A plastic encoder cover has to seal against the flat rear face of a motor's aluminium bracket. Inside the joint, a round platform 50.6 mm across rises 2 mm from that face. The cover stands on the platform, so its rim always stops 0.8 mm above the face; two M3 screws hold it. Face and rim share one outline about the axis: a round of 29.35 mm radius, flats at x ±28.55, and four ribs of 3.05 mm radius centred at x ±26.3, y ±14, blended into the round. At each rib's centre the face has a hole 3.9 mm across, the open end of the thread for a long screw from the motor's front. The rim is 2.3 mm wide, a little more at the ribs, where its inner edge crosses these holes. The seal keeps dust and oil mist out at −20 to 95 °C. 20,000 a year.

The gap is fixed at 0.8 mm, so the seal's thickness sets its squeeze. A 1 mm sheet is pressed by 20%. With only two screws on a plastic cover the force must stay low, so the rubber is soft, 40 Shore A. Nitrile bears oil and 95 °C.

A flat ring from sheet needs only a steel-rule die. Its outside follows the shared outline 0.1 mm further in, so no loose edge catches while the cover is put on. Once pressed, it does show: the rim displaces 2.2 x 0.2 = 0.44 mm² of rubber along the joint, and half of that, in a gap of 0.8 mm, bulges out by about 0.3 mm, some 0.2 mm past the outline. The seal does not suffer from it. The hole is 50.7 mm, which lets the platform centre the gasket while the cover is put on. That leaves a band 3.9 mm wide at top and bottom and 3.1 mm at the flats, of which the rim presses the outer 2.2 mm.

The gasket alone does not seal off the four holes in the ribs. Outside each hole only 2.95 - 1.95 = 1.0 mm of rubber is pressed, and on the hole's inner side none, so oil that creeps along a screw's thread could get in under the gasket. So once the long screws are tight, all four holes are filled with a two-part epoxy paste, scraped flush with the face, and the gasket is laid when the paste is hard. Such a paste hardens right through even in a deep hole, and bears oil and 95 °C. It stops the oil inside the hole, and gives the rubber a firm floor under the whole width of the rim. The price is 4 x 20,000 = 80,000 holes to fill a year.

The part in CadQuery (millimetres):

```python
"""Cover gasket. It is laid once the four screw holes in the bracket's face are filled flush with epoxy paste."""

import math
import cadquery as cq

FRAME_Z1 = 78
COVER_Z0 = 92.5
BODY_R = 29.6
TIE_X, TIE_Y, RIB_R = 26.3, 14, 3.3
FLANK = 60  # the direction in which a rib's outer flank faces
FLAT_X, FLAT_HALF, FLAT_RAMP = 28.8, 8.2, 1.4  # the shallow flat between two ribs
BLEND_R = 30  # blends the crease where a rib's flank meets the round
DRAFT = 1
PLATFORM_D = 50.6
GASKET_T = 1


def polar(radius, angle):
    return radius * math.cos(math.radians(angle)), radius * math.sin(math.radians(angle))


def slope(height, angle=DRAFT):
    return height * math.tan(math.radians(angle))


COVER_SHRINK = slope(COVER_Z0 - FRAME_Z1)  # how much smaller the body is where the cover starts


def body(height, grow=0.0, blend=0.0):
    """A slice of the body, larger all round by grow."""
    radius, rib, flat = BODY_R + grow, RIB_R + grow, FLAT_X + grow
    flank = TIE_X * math.cos(math.radians(FLANK)) + TIE_Y * math.sin(math.radians(FLANK)) + rib
    crease_angle = FLANK - math.degrees(math.acos(flank / radius))
    crease = polar(radius, crease_angle)

    def on_rib(angle):
        x, y = polar(rib, angle)
        return TIE_X + x, TIE_Y + y

    quarter = (
        cq.Workplane("XY")
        .lineTo(flat, 0)
        .lineTo(flat, FLAT_HALF)
        .lineTo(TIE_X + rib, FLAT_HALF + FLAT_RAMP)
        .lineTo(TIE_X + rib, TIE_Y)
        .threePointArc(on_rib(FLANK / 2), on_rib(FLANK))
        .lineTo(*crease)
        .threePointArc(polar(radius, (crease_angle + 90) / 2), (0, radius))
        .close()
        .extrude(height)
    )
    if blend:
        quarter = quarter.edges(cq.selectors.NearestToPointSelector((*crease, height / 2))).fillet(blend - grow)
    return quarter.mirror("YZ", union=True).mirror("XZ", union=True)


gasket = body(GASKET_T, -COVER_SHRINK - 0.1, BLEND_R).cut(
    cq.Workplane("XY").circle(PLATFORM_D / 2 + 0.05).extrude(GASKET_T)
)

result = gasket
```
